- The steered wheel of a pallet truck robot hangs under a turntable. This gear turns the turntable through ±95°, at one fifth of the pinion's speed.
- Datum: the turntable's top face and the steering axis; 0° points to the forks.
- Pinion: 22 teeth, module 2, 20°, axis 132 away, from 2 below the face to 20 above.
- Bearing ring inside the gear: Ø164.96, up to 20 above the face. It centres the gear.
- Turntable: Ø210, 12 thick, with six M6 threads on a 188 circle, the first at 0°.
- A Ø10 × 24 steel peg stands on the face at radius 95, 90°, held by the gear. It trips switches 26 above the face. It also meets two stop heads that hang from 26 down to 20 at the same radius.
- Torque: 110 N m rated, 220 peak.
- Indoor dust. 200 a year.

Five times 22 gives 110 teeth on a 220 pitch circle, which meets the 132 centre distance. At 220 N m the tooth force is 220/0.11 = 2 kN. With an 18 mm face and a form factor of 0.45, root bending is 2,000/(18 × 2 × 0.45) = 123 MPa, well within 42CrMo4.

The blank is turned, drilled, reamed for the peg and counterbored, then hobbed and blackened. Its 165 bore fits over the bearing ring, so no separate spigot is needed. Each tooth is 0.1 thinner than nominal for backlash.

The stops settle the height. They hang down to 20 at almost the same radius as the screws. A cap head on top of an 18 mm gear would reach 24 and strike them. The heads therefore sit in Ø11 counterbores 6.5 deep.

The peg goes into a Ø10 hole through the full 18 mm, reamed to N7 so that it grips an m6 peg, and stands 6 proud: 4 of overlap with the stops, 2 below the switches.

The model, in FreeCAD:

```python
"""Ring gear."""

import math
import FreeCAD as App
import Part
from FreeCAD import Vector

SLEW = (80, 165, 22)
MODULE = 2
RING_TEETH = 110
RING_W = 18
BACKLASH = 0.1
RING_BOLTS = (188, 6, 0)
PEG_R = 95
PEG_D = 10
CLEAR = {3: 3.4, 4: 4.5, 5: 5.5, 6: 6.6, 8: 9, 10: 11}


def polar(r, angle):
    return Vector(r * math.cos(math.radians(angle)), r * math.sin(math.radians(angle)), 0)


def bolts(circle):
    """The points of a bolt circle: diameter, count, first angle."""
    return [polar(circle[0] / 2, circle[2] + k * 360 / circle[1]) for k in range(circle[1])]


def section(points):
    """Half the section of a turned piece, as diameter and z."""
    corners = [Vector(d / 2, 0, z) for d, z in points]
    return Part.Face(Part.makePolygon(corners + corners[:1]))


def holes(d, at, z0=-500, z1=500):
    return [Part.makeCylinder(d / 2, z1 - z0, Vector(p.x, p.y, z0)) for p in at]


def spline(points):
    curve = Part.BSplineCurve()
    curve.interpolate(points)
    return curve.toShape()


def gear(teeth):
    """An involute wheel of 20 degrees, with a tooth on +x."""
    pitch, pressure = MODULE * teeth / 2, math.radians(20)
    base, tip, root = pitch * math.cos(pressure), pitch + MODULE, pitch - 1.25 * MODULE
    involute = lambda a: math.tan(a) - a
    half = lambda r: math.degrees((math.pi * MODULE / 2 - BACKLASH) / (2 * pitch) + involute(pressure) - involute(math.acos(min(base / r, 1))))
    start, edges = max(base, root), []
    radii = [start + (tip - start) * f for f in (0, 0.15, 0.4, 0.7, 1)]
    for middle in (k * 360 / teeth for k in range(teeth)):
        if start > root:
            edges.append(Part.makeLine(polar(root, middle - half(root)), polar(start, middle - half(start))))
        edges.append(spline([polar(r, middle - half(r)) for r in radii]))
        edges.append(Part.Arc(*(polar(tip, middle + way * half(tip)) for way in (-1, 0, 1))).toShape())
        edges.append(spline([polar(r, middle + half(r)) for r in reversed(radii)]))
        if start > root:
            edges.append(Part.makeLine(polar(start, middle + half(start)), polar(root, middle + half(root))))
        edges.append(Part.Arc(*(polar(root, middle + a) for a in (half(root), 180 / teeth, 360 / teeth - half(root)))).toShape())
    return Part.Face(Part.Wire(edges))


RING_SEAT, PEG_AT = RING_W - 6.5, polar(PEG_R, 90)

wheel = gear(RING_TEETH).extrude(Vector(0, 0, RING_W))
bore = section([(0, 0), (SLEW[1] + 1, 0), (SLEW[1], 0.5), (SLEW[1], RING_W - 0.5), (SLEW[1] + 1, RING_W), (0, RING_W)])
wheel = wheel.cut(bore.revolve(Vector(0, 0, 0), Vector(0, 0, 1), 360))
wheel = wheel.cut(holes(CLEAR[6], bolts(RING_BOLTS)))
wheel = wheel.cut(holes(11, bolts(RING_BOLTS), RING_SEAT))
wheel = wheel.cut(holes(PEG_D, [PEG_AT]))

result = wheel
Part.show(result)
```
